In a pipette's cylinder, a Ø4 piston slides through a greased O-ring, 3.8 × 1.5, and this part shuts the ring's gland from above without pressing on the rubber. Counted from the shoulder where the bore changes, the gland is Ø6.6 and 3 mm deep, of which the ring needs 1.65; above lies a Ø9.8 barrel with the return spring, Ø9 outside and Ø7.8 inside, which pushes down with 4.0 to 6.5 N and must stay straight. The cap on the piston comes down to 9.1 above the shoulder. It must lift out by hand for greasing and stand 121 °C; the yearly need is 20,000.

The return spring already pushes toward the gland, so it can hold the bush and no fastening is needed. A flange, Ø9.1 and 1.5 thick, takes that push onto the shoulder and keeps it off the rubber.

Below the flange a nose reaches 1.35 mm into the gland and leaves the ring its 1.65. The cord's 1.77 mm² then fills 82% of the 1.3 × 1.65 section: it has room to swell, yet hardly shuttles when the piston reverses. The nose is Ø6.5, 0.05 a side in the gland, and so centres the bush.

Above, a spigot of Ø7.4 stands inside the spring and keeps it from bowing against the piston. It ends 8 mm above the shoulder, 1.1 short of the cap at full travel. The bore is Ø4.2, so the piston is guided without being gripped.

PVDF slides well on steel and survives the autoclave. The round, open shape comes from a simple two-plate injection mould.

The part in OpenSCAD (millimetres):

```openscad
// Seal bush. Its nose centres it and shuts the gland; its spigot keeps the return spring straight.

$fn = 96;

PLAY = 0.1;  // a side, round the piston
SNUG = 0.05;  // a side, where one piece centres another
PISTON_R = 2;
GLAND_R = 3.3;
GLAND_Z = 98;
GLAND_L = 1.65;
BUSH_Z = 101;
FLANGE_R = 4.55;
FLANGE_T = 1.5;
SPRING_SPIGOT_R = 3.7;
SPRING_SPIGOT_L = 6.5;

nose = GLAND_Z + GLAND_L - BUSH_Z;
top = FLANGE_T + SPRING_SPIGOT_L;
bore = PISTON_R + PLAY;

function unit(v) = v / norm(v);

// The arc of radius r that rounds the outer corner p between a and b, counterclockwise.
function rounded(a, p, b, r) =
    let (
        u = unit(a - p),
        w = unit(b - p),
        sweep = 180 - acos(u * w),
        centre = p + (u + w) * r / sin(sweep),
        start = atan2(p.y - a.y, p.x - a.x) - 90,
        steps = ceil($fn / 4)
    )
    [for (i = [0 : steps])
        let (angle = start + sweep * i / steps)
        centre + r * [cos(angle), sin(angle)]];

module profile() {
    foot = [bore, nose];
    spigot_foot = [SPRING_SPIGOT_R, FLANGE_T];
    spigot_top = [SPRING_SPIGOT_R - 0.1, top];
    bore_top = [bore + 0.1, top];

    polygon(concat(
        [
            foot,
            [GLAND_R - SNUG, nose],
            [GLAND_R - SNUG, 0],
            [FLANGE_R, 0],
            [FLANGE_R, FLANGE_T],
            spigot_foot
        ],
        rounded(spigot_foot, spigot_top, bore_top, 0.6),
        rounded(spigot_top, bore_top, foot, 0.4)
    ));
}

module bush() {
    rotate_extrude() profile();
}

bush();
```
